- The upper bar of a four-bar linkage that keeps a sweeper's side brush nearly level while an arm lowers it.
- Datum: the rear pin, on the fixed side. The front pin, on the brush's carrier, is 170 mm ahead and 53 mm above it with the brush raised.
- Both pins are 8 mm, held by a clip; each leaves 5.7 mm of length for the bar, beside a 5 mm upright.
- Force: 220 N, pull or push.
- Motion: the arm swings up to 30° as it lowers, a few times an hour, plus small movements over bumps.
- Grit and splash water.
- Needed: 400 a year, for left and right.

Two pins and one force make this a straight bar. The centres are √(170² + 53²) = 178 mm apart, and that length, not strength, sets how level the brush stays. Laser cutting holds it without a jig.

I use 5 mm S235, which leaves 0.7 mm of play on the pins. The bar is 22 mm wide with round ends, so 6.9 mm of steel surrounds each 8.3 mm hole. The net section of 13.7 × 5 mm carries 220 N at 3 MPa. As a strut it would buckle only near 15 kN.

The pins bear on the bare hole: 220/(8 × 5) = 5.5 MPa, with slow and rare movement, doesn't call for bushes. The shape is symmetrical, so the same bar fits both sides of the machine and either way round. Powder coat protects it.

The part in build123d (millimetres):

```python
"""Arm link. The rear pin, the brief's datum, is at x = 235, z = 207; the front is toward -x, z is up, and y = 0 is the middle of the bar's thickness."""

from math import atan2, copysign, cos, tan
from build123d import *

CUT = Mode.SUBTRACT
X, Y, Z = Vector(1, 0, 0), Vector(0, 1, 0), Vector(0, 0, 1)


def shifted(corners, by, closed=True):
    """Corners (u, v, radius) moved to the left of their line, each with the angle that the line turns there."""
    at, moved = [Vector(*c[:2]) for c in corners], []
    for k, p in enumerate(at):
        before = (p - at[k - 1] if closed or k else at[1] - p).normalized()
        after = (at[(k + 1) % len(at)] - p).normalized() if closed or k < len(at) - 1 else before
        turn = atan2(before.cross(after).Z, before.dot(after))
        q = p + Z.cross(before) * by - before * by * tan(turn / 2)
        r = corners[k][2] if len(corners[k]) > 2 else 0
        moved.append((q.X, q.Y, max(r - copysign(1, turn) * by, 0) if r else 0, turn))
    return moved


def outline(corners, grow=0):
    """A sketch through corners (u, v) or (u, v, radius), larger all round by grow."""
    if sum(c[3] for c in shifted(corners, 0)) < 0:
        corners = corners[::-1]
    corners = shifted(corners, -grow)
    at, bends, edges = [Vector(*c[:2]) for c in corners], [], []
    for k, (_, _, r, turn) in enumerate(corners):
        back, on = (at[k - 1] - at[k]).normalized(), (at[(k + 1) % len(at)] - at[k]).normalized()
        reach = r * tan(abs(turn) / 2)
        crown = at[k] + (back + on).normalized() * (r / cos(turn / 2) - r) if reach > 1e-6 else None
        bends.append((at[k] + back * reach, crown, at[k] + on * reach))
    for (start, crown, end), following in zip(bends, bends[1:] + bends[:1]):
        if crown is not None:
            edges.append(Edge.make_three_point_arc(start, crown, end))
        if (following[0] - end).length > 1e-6:
            edges.append(Edge.make_line(end, following[0]))
    return Face(Wire(edges))


def across(axis, at):
    """The sketch plane across an axis: x has (y, z), y has (x, z), z has (x, y); a plane is offset."""
    if isinstance(axis, Plane):
        return axis.offset(at), axis.z_dir
    return {"x": (Plane.YZ.offset(at), X), "y": (Plane.XZ.offset(-at), Y), "z": (Plane.XY.offset(at), Z)}[axis]


def push(axis, start, end, sketches, mode):
    plane, way = across(axis, min(start, end))
    extrude([plane * s for s in sketches], abs(end - start), dir=way, mode=mode)


def slab(axis, start, end, *outlines, mode=Mode.ADD):
    """Extrudes outlines along an axis."""
    push(axis, start, end, [outline(o) for o in outlines], mode)


def rod(axis, start, end, d, places=((0, 0),), mode=Mode.ADD):
    """Extrudes circles along an axis."""
    push(axis, start, end, [Pos(*p) * Face(Wire.make_circle(d / 2)) for p in places], mode)


def holes(axis, start, end, d, places=((0, 0),)):
    rod(axis, start, end, d, places, CUT)


def slot(a, b, d):
    """The outline of a slot or a link of width d, from centre a to centre b."""
    way = (Vector(*b) - Vector(*a)).normalized() * d / 2
    side = Z.cross(way)
    return [(p.X, p.Y, d / 2) for p in (Vector(*a) - way - side, Vector(*b) + way - side, Vector(*b) + way + side, Vector(*a) - way + side)]


LINK_PIVOT = (235, 207)
LINK_NOSE = (65, 260)

with BuildPart() as link:
    slab("y", -2.5, 2.5, slot(LINK_PIVOT, LINK_NOSE, 22))
    holes("y", -3, 3, 8.3, [LINK_PIVOT, LINK_NOSE])

result = link.part
```
